Robots in this class take their tools on a standard face. This part puts that face on the last reducer.

- Tool side, to ISO 9409-1-40-4-M6: 50 mm outside, a 25 mm centring recess, four M6 threads and one 6 mm pin hole on a 40 circle. The tool's spigot enters by 3 mm.
- Reducer side: an output 36 across, with six M4 threads, 9 deep, on a 17 circle. Its face lies 12 mm behind the tool face.
- The reducer's fixed body begins 3 mm behind that output face and must not be touched.
- Payload 6 kg; peak torque 23 N m.
- The fitter needs a mark that takes a 4 mm gauge blade at zero.
- Tools are changed often, in spatter and dust.
- 1,500 a year.

Frequent tool changes wear threads and pin holes, so the flange is steel C45: turned, drilled and blackened.

Only 12 mm lie between tool face and reducer. The centring recess is 8 deep, which leaves a web of 4. Six M4 screws clamp this web to the output. Their heads reach 24 across and fit inside the 25 recess; being 4 high, they leave 4 mm for the tool's 3 mm spigot. At 8.5 mm radius the peak torque asks 23 / 0.0085 = 2.7 kN of friction, or 450 N a screw.

At the back a rim 1.5 deep with a 36 bore centres the flange on the output. It stays 1.5 mm short of the fixed body.

The M6 threads are blind, and the pin hole is reamed 7 deep. Through threads would not stop a tool screw that is too long: 12 mm in it would reach the edge of the output, and 15 mm in the fixed body. The threads are 10 deep, as the welding torch's screws enter by 9 mm. Their holes are drilled 11 deep, plus the drill's point, which leaves at least 0.6 mm of steel before the output. That is too shallow for a tap's lead, so the threads are milled. A screw that is too long stops in the flange but leaves the tool loose, so the flange drawing and the robot's manual must give 10 mm as the longest entry. A radial slot, 4 wide and 4 deep, is cut into the edge for the gauge blade.

The part in build123d (millimetres):

```python
"""Tool flange."""

from math import acos, atan2, cos, degrees, radians, sin, tan
from types import SimpleNamespace as Sizes
from build123d import *

WRIST_LENGTH = 100
LEAD_IN = 0.5
SLAB_CUTTER = 80
PITCH = {3: 0.5, 4: 0.7, 5: 0.8, 6: 1, 8: 1.25, 10: 1.5, 12: 1.75, 16: 2}
CLEARANCE = {3: 3.4, 4: 4.5, 5: 5.5, 6: 6.6, 8: 9, 10: 11, 12: 13.5, 16: 18}
ZERO_SLOT = 4
WAVE6 = Sizes(outer=65, flange=7, seat=13, pcd=57, screws=8, m=3, body=50, length=28, output=36, out_pcd=17, out_screws=6, out_m=4, teeth=35, shaft=8, ratio=80)
J6_FACE = 88
TOOL_FLANGE, TOOL_PCD, TOOL_RECESS = 50, 40, 25  # ISO 9409-1-40-4-M6
X, Y, Z = Vector(1, 0, 0), Vector(0, 1, 0), Vector(0, 0, 1)


def facing(way, origin=(0, 0, 0), x=None):
    """A plane that looks along way."""
    return Plane(origin, x_dir=x or (Y if abs(Vector(way).X) > 0.9 else X), z_dir=way)


def polar(radius, angle):
    return radius * cos(radians(angle)), radius * sin(radians(angle))


def bolt_circle(pcd, count, start=0):
    return [polar(pcd / 2, start + 360 * k / count) for k in range(count)]


def corners(w, h, r=0, x=0, y=0):
    return [(x - w / 2, y - h / 2, r), (x + w / 2, y - h / 2, r), (x + w / 2, y + h / 2, r), (x - w / 2, y + h / 2, r)]


def outline(points, inset=0):
    """A face through corners (x, y, radius), anticlockwise, with its sides moved in by inset."""
    spots, ends, edges = [Vector(p[0], p[1]) for p in points], [], []
    for k, (spot, point) in enumerate(zip(spots, points)):
        a, b = (spot - spots[k - 1]).normalized(), (spots[(k + 1) % len(spots)] - spot).normalized()
        turn = atan2(a.cross(b).Z, a.dot(b))
        spot += Z.cross(a + b) * (inset / (1 + a.dot(b)))
        radius = point[2] and max(point[2] - (inset if turn > 0 else -inset), 1)
        leg = radius * tan(abs(turn) / 2)
        ends.append((spot - a * leg, spot + b * leg, a if radius else None))
    for k, (start, end, way) in enumerate(ends):
        edges.append(Edge.make_line(ends[k - 1][1], start))
        if way is not None:
            edges.append(Edge.make_tangent_arc(start, way, end))
    return Face(Wire(edges))


def band(circles, inset=0):
    """The face inside a band stretched anticlockwise round circles (x, y, radius)."""
    circles = [(Vector(x, y), r - inset) for x, y, r in circles]
    pairs = list(zip(circles, circles[1:] + circles[:1]))
    normals = [degrees(atan2((q - p).Y, (q - p).X) - acos((r - s) / (q - p).length)) for (p, r), (q, s) in pairs]
    edges = []
    for k, ((p, r), (q, s)) in enumerate(pairs):
        wrap = (normals[k] - normals[k - 1]) % 360
        edges.append(Edge.make_three_point_arc(*(p + polar(r, normals[k] - wrap * f) for f in (1, 0.5, 0))))
        edges.append(Edge.make_line(p + polar(r, normals[k]), q + polar(s, normals[k])))
    return Face(Wire(edges))


def oblong(length, width, x=0, y=0):
    return band([(x + side * (length - width) / 2, y, width / 2) for side in (-1, 1)])


def polygon(points):
    return Face(Wire.make_polygon([Vector(*p) for p in points]))


def prism(face, start, end, on=Plane.XY):
    return Solid.extrude(on.offset(start) * face, on.z_dir * (end - start))


def turned(profile, on=Plane.XY):
    """A solid of revolution from corners (radius, height) or (radius, height, edge radius)."""
    return on * Solid.revolve(Plane.XZ * outline([(*p, 0)[:3] for p in profile]), 360, Axis.Z)


def feature(kind, name, on, size, depth=0, at=((0, 0),), rise=0, core=0, through=False):
    return Sizes(kind=kind, name=name, on=on, size=size, depth=depth, at=list(at), rise=rise, core=core, through=through)


def slotted(name, on, width, length, depth, at, rise=0):
    """A slot along x, as wide as its cutter."""
    return feature("slot", name, on, (length, width), depth, at, rise)


def zero_slot(joint, on, start, end, depth, rise=0):
    return slotted(f"{joint} zero slot", on, ZERO_SLOT, abs(end - start), depth, [((start + end) / 2, 0)], rise)


def drilled(name, on, d, depth, at, **more):
    return feature("drill", name, on, d, depth, at, **more)


def reamed(name, on, d, depth, at, **more):
    return feature("ream", name, on, d, depth, at, **more)


def tapped(name, on, m, depth, at, **more):
    return feature("tap", name, on, m, depth, at, **more)


def pilot_hole(cut):
    """Diameter and depth of the hole under a tap or reamer."""
    if cut.kind == "tap":
        return round(cut.size - PITCH[cut.size] + 0.01, 1), cut.core or cut.depth + (4 if cut.through else 2.5) * PITCH[cut.size]
    return round(cut.size) - 0.2, cut.depth + 1.5


def removed(cut):
    """The metal that a feature takes away."""
    solids = []
    for at in cut.at:
        if cut.kind == "slab":
            solids.append(prism(oblong(cut.size[0] + SLAB_CUTTER, SLAB_CUTTER, at[0], at[1] + (SLAB_CUTTER - cut.size[1]) / 2), -cut.depth, cut.rise, cut.on))
            continue
        if cut.kind in ("face", "pocket", "wall"):
            solids.append(prism(outline(corners(*cut.size, x=at[0], y=at[1])), -cut.depth, cut.rise, cut.on))
            continue
        if cut.kind == "slot":
            solids.append(prism(oblong(*cut.size, *at), -cut.depth, cut.rise + 0.01, cut.on))
            continue
        r, top = cut.size / 2, cut.rise + 0.01
        profile = [(0, -cut.depth), (r, -cut.depth), (r, top), (0, top)]
        if cut.kind == "groove":
            profile = [(max(x, cut.core / 2), z) for x, z in profile]
        if cut.kind == "seat":
            profile[2:3] = [(r, -LEAD_IN), (r + LEAD_IN, 0), (r + LEAD_IN, top)]
        if cut.kind in ("tap", "ream") and not cut.through:
            d, depth = pilot_hole(cut)
            profile[:1] = [(0, -depth - d / 2 * tan(radians(31 if cut.core else 20))), (d / 2, -depth), (d / 2, -cut.depth)]
        solids.append(turned(profile, cut.on.location * Pos(*at)))
    return solids


def output_circle(unit):
    return bolt_circle(unit.out_pcd, unit.out_screws, 180 / unit.out_screws)


def lathe(outside, bore=()):
    return Sizes(outside=list(outside), bore=list(bore))


def stepped(steps, way):
    """Corners (radius, height) of a run of diameters; way is 1 outside and -1 in a bore."""
    points = []
    for k, (d, start, end) in enumerate(steps):
        r, edge = d / 2, d / 2 - way * LEAD_IN
        proud = [not 0 <= j < len(steps) or way * (d - steps[j][0]) > 1.5 for j in (k - 1, k + 1)]
        points += [(edge, start), (r, start + LEAD_IN)] if proud[0] else [(r, start)]
        points += [(r, end - LEAD_IN), (edge, end)] if proud[1] else [(r, end)]
    return points


def half_section(profile):
    outside = stepped(profile.outside, 1)
    bore = stepped(profile.bore, -1) or [(0, outside[0][1]), (0, outside[-1][1])]
    return Plane.XZ * polygon(outside + bore[::-1])


FLANGE_BACK = J6_FACE - WRIST_LENGTH
TOOL_FLANGE_PROFILE = lathe([(TOOL_FLANGE, FLANGE_BACK - 1.5, 0)], [(WAVE6.output, FLANGE_BACK - 1.5, FLANGE_BACK), (10, FLANGE_BACK, -8), (TOOL_RECESS, -8, 0)])
TOOL_FLANGE_CUTS = [drilled("reducer screw holes", facing(Z, (0, 0, -8)), CLEARANCE[4], 4, output_circle(WAVE6)),
                    tapped("tool threads", facing(Z), 6, 10, bolt_circle(TOOL_PCD, 4, 45), core=11),  # milled in blind holes 11 deep, which keep long screws off the reducer
                    reamed("pin hole", facing(Z), 6, 7, [(TOOL_PCD / 2, 0)]),
                    zero_slot("J6", facing(Z, x=-X), TOOL_FLANGE / 2 - 3.5, TOOL_FLANGE / 2 + 3, 4)]

with BuildPart() as flange:
    revolve(half_section(TOOL_FLANGE_PROFILE), Axis.Z)
    for cut in TOOL_FLANGE_CUTS:
        add(removed(cut), mode=Mode.SUBTRACT)

result = flange.part
```
